- Lower half of a clamp that holds a drone's lift boom against a saddle; it comes off for service.
- From the boom's axis at the clamp's middle: boom 16 mm in diameter; the saddle's flat face is 0.5 mm above the axis.
- The saddle has four M3 threads, 13 mm to each side and 8 mm fore and aft. Washers are 7 mm wide.
- A 3 mm dowel, 28 mm long, crosses the boom level at the middle. The saddle sets its angle; this part mustn't.
- A single motor, 26 N at 430 mm beyond the nearer of two clamps 120 mm apart, pulls the boom out of the farther one with 93 N.
- Forty a year.

The clamp must close on the boom and on nothing else. So the flat face stays 0.5 mm below the axis, which leaves a 1 mm gap to the saddle, and the dowel lies in a 4 mm groove, 0.5 mm clear all round. The groove runs right through the cap's 35 mm width. A closed one, 28.2 mm long, would leave 0.1 mm at each end, and a standard dowel may be 0.5 mm too long: it would then rest on the ears and hold the clamp open. The saddle's groove is closed and just that short, so the saddle's designer is asked to run it through the saddle's 35 mm width too.

The cap is sintered from PA12, which can flex a little without cracking.

An arch of 11 mm radius leaves 2.9 mm of wall under the 16.2 mm bore, over a length of 26 mm. Two ears, 6 mm thick, take the screws through 3.4 mm holes. At 93 N each ear carries 47 N at 4.9 mm from the screws to the bore's edge: 47 × 4.9 / 156 = 1.5 MPa. The screws' own pull is far more, and since the gap stays open, the ears bear all of it. At 0.1 N m an M3 screw pulls with about 100 / (0.2 × 3) = 167 N, and each ear has two: 333 × 4.9 / 156 = 10.5 MPa. Nylon holds the 12 MPa of both together, though it creeps; half of the four screws' 667 N would still outdo the 93 N. So the screws are tightened to 0.1 N m and no more, with medium threadlocker. The 1 N m that is usual in metal would make 105 MPa and break the ears, since PA12 bears about 48 MPa.

Beside the ears the arch is 8.9 mm wide to each side, so the washers clear it by 0.6 mm and lie flat.

The model, in build123d:

```python
"""Boom cap."""

from build123d import *

SIDES = (-1, 1)  # left, right
BOOM_D = 16
PLAY = 0.2
M3_CLEAR = 3.4
LONG_PIN = 28
CLAMP_LENGTH, CLAMP_GAP, CLAMP_WALL, CLAMP_EAR, CLAMP_SCREW_OUT, CLAMP_SCREW_Y, CLAMP_OUT = 26, 1, 3, 6, 5, 8, 9.5
CAP_GROOVE = 4
CUT = Mode.SUBTRACT


def grid(size, y=0, x=0):
    return [(x + i * size[0] / 2, y + j * size[1] / 2) for j in SIDES for i in SIDES]


def clamp_screws(y=0):
    return grid((BOOM_D + 2 * CLAMP_SCREW_OUT, 2 * CLAMP_SCREW_Y), y)


with BuildPart() as cap:
    with BuildSketch(Plane.XY.offset(-CLAMP_GAP / 2)):
        RectangleRounded(BOOM_D + 2 * CLAMP_OUT, CLAMP_LENGTH, 3)
        with Locations(*clamp_screws()):
            Circle(M3_CLEAR / 2, mode=CUT)
    extrude(amount=-CLAMP_EAR)
    with BuildSketch(Plane.XZ):
        Circle(BOOM_D / 2 + CLAMP_WALL)
        with Locations((0, -CLAMP_EAR)):
            Rectangle(2 * BOOM_D, 2 * BOOM_D, align=(Align.CENTER, Align.MIN), mode=CUT)
    extrude(amount=CLAMP_LENGTH / 2, both=True)
    Cylinder((BOOM_D + PLAY) / 2, CLAMP_LENGTH, rotation=(90, 0, 0), mode=CUT)
    Cylinder(CAP_GROOVE / 2, 2 * LONG_PIN, rotation=(0, 90, 0), mode=CUT)  # right through, since a dowel may be too long

result = cap.part
```
